A lift table's rail runs in two guide blocks on the left wall of a welded box, and this part is that wall. From the shelf it stands on and the lift's axis, the box runs from an upright 165 mm in front to 120 mm to the rear, its end walls are 120 mm high, and a cylinder plate joins inside at 80 to 92 mm; the blocks, 63 mm wide and 77.5 mm high, sit outside at 35 and 130 mm, each with four M5 x 20 screws on 53 x 40 mm through a 10 mm flange. A tube hitting the table's stop pushes a block sideways with up to 5.1 kN. The yearly number is 360.

Four M5 screws hold a block by friction with only about 4 kN, less than the knock. So the blocks sit in a groove whose flanks take the push. It is 63.1 mm wide and 1.5 mm deep. A block's flange has its full width over about 54 mm of height, so 5,100 N over 1.5 x 54 mm gives 63 MPa.

One groove holds both blocks, which keeps them in line. It is milled after the box is welded, since welding would distort it. Two 9 mm holes, at 130 mm in front and 70 mm to the rear, let the wall be clamped down for that cut.

The wall is laser-cut from 10 mm S235: 285 x 120 mm, with a 90 mm wide tongue rising to 165 mm behind the upper block. Under the groove, 8.5 mm remains for the M5 threads. The groove is on the outer face and the longer end points to the upright, so the part is handed.

CAD program (FreeCAD, mm):

```python
"""Left guide box side."""

import FreeCAD as App
import Part
from FreeCAD import Vector

PLATE = 10
THICK = 12
HEAVY = 20
CLEAR = {3: 3.4, 4: 4.5, 5: 5.5, 6: 6.6, 8: 9, 10: 11, 12: 13.5, 24: 26}
PLAY = 0.05
BLOCK_20 = (63, 77.5, 10, 53, 40)
LIFT_Y = 2832
BRACKET_Y = (2335, 2655)
UPRIGHT_REAR = BRACKET_Y[1] + THICK
SHELF_Z = 635
SHELF_TOP = SHELF_Z + HEAVY
BOX_L = 285
BOX_H = 120
LIFT_BLOCK_Z, TONGUE = (690, 785), (90, 165)  # both blocks of a rail sit on one plate
GROOVE_W, GROOVE_CUT = BLOCK_20[0] + 2 * PLAY, 1.5  # milled after welding; its flanks take the knock of a tube on the stop
CLAMPING_HOLES = [(-130, 60), (70, 60)]  # hold the side down while its groove is milled
BOTH = (-1, 1)


def square(w, h, x=0, y=0):
    return [(x + i * w / 2, y + j * h / 2) for i in BOTH for j in BOTH]


def holes(d, places, start=-500, end=500):
    """Cylinders along Z to cut at each place x, y."""
    return [Part.makeCylinder(d / 2, end - start, Vector(x, y, start)) for x, y in places]


def guide_box_side():
    """The origin lies on the shelf, under the groove for two HGW20 blocks."""
    side = Part.makeBox(BOX_L, BOX_H, PLATE, Vector(UPRIGHT_REAR - LIFT_Y, 0, 0))
    tongue = Part.makeBox(*TONGUE, PLATE, Vector(-TONGUE[0] / 2, 0, 0))
    side = side.fuse(tongue).removeSplitter()
    groove = Part.makeBox(GROOVE_W, TONGUE[1], GROOVE_CUT, Vector(-GROOVE_W / 2, 0, PLATE - GROOVE_CUT))
    side = side.cut(groove)
    side = side.cut(holes(5, [p for z in LIFT_BLOCK_Z for p in square(*BLOCK_20[3:], 0, z - SHELF_TOP)]))
    return side.cut(holes(CLEAR[8], CLAMPING_HOLES))


result = guide_box_side().mirror(Vector(0, 0, 0), Vector(1, 0, 0))
Part.show(result)
```
